For a robot's forearm we need 2,000 straight members a year, 273 mm from end face to end face. At the elbow end a spigot of 73.9 mm, 26.5 mm long, goes in for good, with a 5 mm pin 13 mm from the end at 0° to fix the angle. At the wrist end a spigot of 73.97 mm and the same length has five M3 threads, 13 mm from the end, at 0°, 72°, 144°, 216° and 288°. This end must come apart for service. The neighbours are 80 mm across, and the surface should run on smoothly, with nothing to catch a sleeve. Bending reaches 150 N m; the wrist's drives can add 28 N m of twist. Wires run inside.

The neighbours set the outside at 80 mm, so only the wall is open. I use 6061-T6 tube with a 4 mm wall and bore both ends to 74 mm, 27.5 mm deep. The 3 mm left there sees 150,000 / 13,500 = 11 MPa before the holes are counted. It is also enough to sink an M3 flat head and keep 1 mm of straight hole under it.

The two ends do different jobs. At the elbow the tube is bonded, and one reamed 5 mm hole takes a pin that ends flush. At the wrist there is no glue: five countersunk screws hold and clock the spigot, each taking 28 / 0.037 / 5 = 150 N from the twist. Both ends are drilled in one jig, because the angle between pin and screws sets how the wrist stands to the elbow.

The part in FreeCAD (millimetres):

```python
"""Forearm tube."""

import math
import FreeCAD as App
import Part
from FreeCAD import Vector

FOREARM = 395


class Small:
    """Sizes of the wrist's joints, J4 to J6; the tube takes only branch_l from them."""

    branch_l = 48


FORE_TUBE_D, FORE_TUBE_WALL, FORE_SEAT_D, FORE_LAP = 80, 4, 74, 26.5  # wall, seat and lap
FORE_SCREW_Z = 13
FORE_PIN_D = 5
BEND_X = 74
FORE_TUBE_L = FOREARM - BEND_X - Small.branch_l


def polar(r, angle):
    return r * math.cos(math.radians(angle)), r * math.sin(math.radians(angle))


def section(points):
    """Half section (radius, z) of a round piece."""
    corners = [Vector(r, 0, z) for r, z in points]
    return Part.Face(Part.makePolygon(corners + corners[:1]))


def hole(angle, z, d, depth, sink=0):
    """Cutter for a radial hole in the tube; sink is the diameter of a 90 degree countersink."""
    start = Vector(*polar(FORE_TUBE_D / 2, angle), z)
    inward = Vector(*polar(-1, angle), 0)
    cutter = Part.makeCylinder(d / 2, depth, start, inward)
    if sink:
        cutter = cutter.fuse(Part.makeCone(sink / 2, 0, sink / 2, start, inward))
    return cutter


TUBE_SCREW_ANGLES = range(36, 360, 72)


def bored_ends(d, wall, length, seat, lap, chamfer=0.5):
    """The inside of a tube whose ends are bored for spigots, from its far end back."""
    raw, depth = d / 2 - wall, lap + 1
    return [
        (seat / 2 + chamfer, length),
        (seat / 2, length - chamfer),
        (seat / 2, length - depth),
        (raw, length - depth),
        (raw, depth),
        (seat / 2, depth),
        (seat / 2, chamfer),
        (seat / 2 + chamfer, 0),
    ]


def cross_pin_hole():
    """The pin clocks the tube to the elbow's spigot; it lies flush, on the side toward the upper arm"""
    return hole(0, FORE_SCREW_Z, FORE_PIN_D, 5.5)


def forearm_tube_section():
    return [(FORE_TUBE_D / 2, 0), (FORE_TUBE_D / 2, FORE_TUBE_L), *bored_ends(FORE_TUBE_D, FORE_TUBE_WALL, FORE_TUBE_L, FORE_SEAT_D, FORE_LAP)]


def forearm_tube_holes():
    """Flush screws hold and clock the wrist, which comes off"""
    return [hole(180 + a, FORE_TUBE_L - FORE_SCREW_Z, 3.2, FORE_TUBE_WALL, sink=7.1) for a in TUBE_SCREW_ANGLES]


part = section(forearm_tube_section()).revolve(Vector(0, 0, 0), Vector(0, 0, 1), 360)
for cutter in [cross_pin_hole(), *forearm_tube_holes()]:
    part = part.cut(cutter)

result = part.removeSplitter()
Part.show(result)
```
